- A small shaft that carries the last wrist axis's drive across a robot's wrist, from a belt pulley to a mitre gear.
- Datum: the gear end, z toward the pulley.
- Mitre gear: 8 mm bore, back at z = 10, M3 set screw at z = 6.
- Ball bearing 8 × 16 × 5 at z = 10 to 15; another, 8 × 14 × 4, at z = 61 to 65.
- Lip seal 10 × 14 × 3 at z = 16.5 to 19.5; it keeps gear grease off the belt.
- Pulley: 8 mm bore, z = 65 to 77, M3 set screw at z = 72.
- Between the bearings the housing's bore is 12 mm. The shaft goes in from the pulley's side, gear end first, with the seal already fitted.
- 5,250 rpm; 0.5 N m at peak, both ways.
- 400 a year.

Seal speed picks the steel. At 5,250 rpm a 10 mm collar rubs at π × 0.010 × 87.5 = 2.7 m/s, and a soft shaft would soon wear a groove. So I turn the shaft from 42CrMo4, then harden and grind the collar.

The collar runs from z = 15 to 61, so its ends are the shoulders for both bearings, and it clears the housing's bore by 1 mm. Both ends are 8 mm, and the whole shaft is 77 mm long. Because the gear end goes through the seal first, the collar starts 0.4 mm lower a side and ramps up over 1 mm, which opens the lip without cutting it.

Each end has a flat 8 mm long and 0.5 mm deep under its set screw, so torque in both directions doesn't rest on friction alone. Torsion is slight: 16 × 500 / (π × 7.5³) = 6 MPa.

The part in FreeCAD (millimetres):

```python
"""Cross shaft."""

import math
import FreeCAD as App
import Part
from FreeCAD import Vector

LEAD_IN = 0.5


def section(points):
    """Half the section of a round piece about the z axis: corners (r, z)."""
    corners = [Vector(r, 0, z) for r, z in points]
    return Part.Face(Part.makePolygon(corners + corners[:1]))


FLAT = 0.5
J6_MODULE, J6_GEAR_TEETH, J6_PINION_TEETH = 1, 75, 45
J6_BELT_Y = -136
PULLEY_W = 10
J6_SHAFT_Y = -J6_MODULE * (J6_GEAR_TEETH + J6_PINION_TEETH) / 2
MITRE_FLOOR_Y = -82
QUILL_FLANGE_T = 3
QUILL_L = 52
SMALL_BEARING = (8, 14, 4)
CROSS_SHAFT_D = 8
CROSS_COLLAR = 10
CROSS_SHAFT_IN = 9
MITRE_BEARING = (8, 16, 5)
CROSS_RAMP = (0.4, 1)
CROSS_SHAFT_Y = J6_SHAFT_Y - CROSS_SHAFT_IN
CROSS_SHAFT_L, CROSS_FLAT_L = CROSS_SHAFT_Y - J6_BELT_Y + PULLEY_W, 8


def chamfered(points, size=LEAD_IN):
    """A section whose corners marked True are broken."""
    out = []
    for before, corner, after in zip(points[-1:] + points[:-1], points, points[1:] + points[:1]):
        r, z, *broken = corner
        if broken:
            for p in (before, after):
                t = size / math.dist(p[:2], (r, z))
                out.append((r + (p[0] - r) * t, z + (p[1] - z) * t))
        else:
            out.append(corner)
    return out


def flat(d, z0, z1):
    """A flat for a set screw, on the +x side of a shaft."""
    return Part.makeBox(2 * FLAT, d, z1 - z0, Vector(d / 2 - FLAT, -d / 2, z0))


QUILL_SEATS = (MITRE_BEARING[2] - QUILL_FLANGE_T, QUILL_L - SMALL_BEARING[2])
CROSS_SHOULDERS = [z + CROSS_SHAFT_Y - MITRE_FLOOR_Y for z in QUILL_SEATS]
CROSS_SECTION = chamfered([
    (0, 0),
    (CROSS_SHAFT_D / 2, 0, True),
    (CROSS_SHAFT_D / 2, CROSS_SHOULDERS[0]),
    (CROSS_COLLAR / 2 - CROSS_RAMP[0], CROSS_SHOULDERS[0]),
    (CROSS_COLLAR / 2, CROSS_SHOULDERS[0] + CROSS_RAMP[1]),
    (CROSS_COLLAR / 2, CROSS_SHOULDERS[1]),
    (CROSS_SHAFT_D / 2, CROSS_SHOULDERS[1]),
    (CROSS_SHAFT_D / 2, CROSS_SHAFT_L, True),
    (0, CROSS_SHAFT_L),
])

shaft = section(CROSS_SECTION).revolve(Vector(0, 0, 0), Vector(0, 0, 1), 360)
shaft = shaft.cut(flat(CROSS_SHAFT_D, 0, CROSS_FLAT_L))
shaft = shaft.cut(flat(CROSS_SHAFT_D, CROSS_SHAFT_L - CROSS_FLAT_L, CROSS_SHAFT_L))

result = shaft
Part.show(result)
```
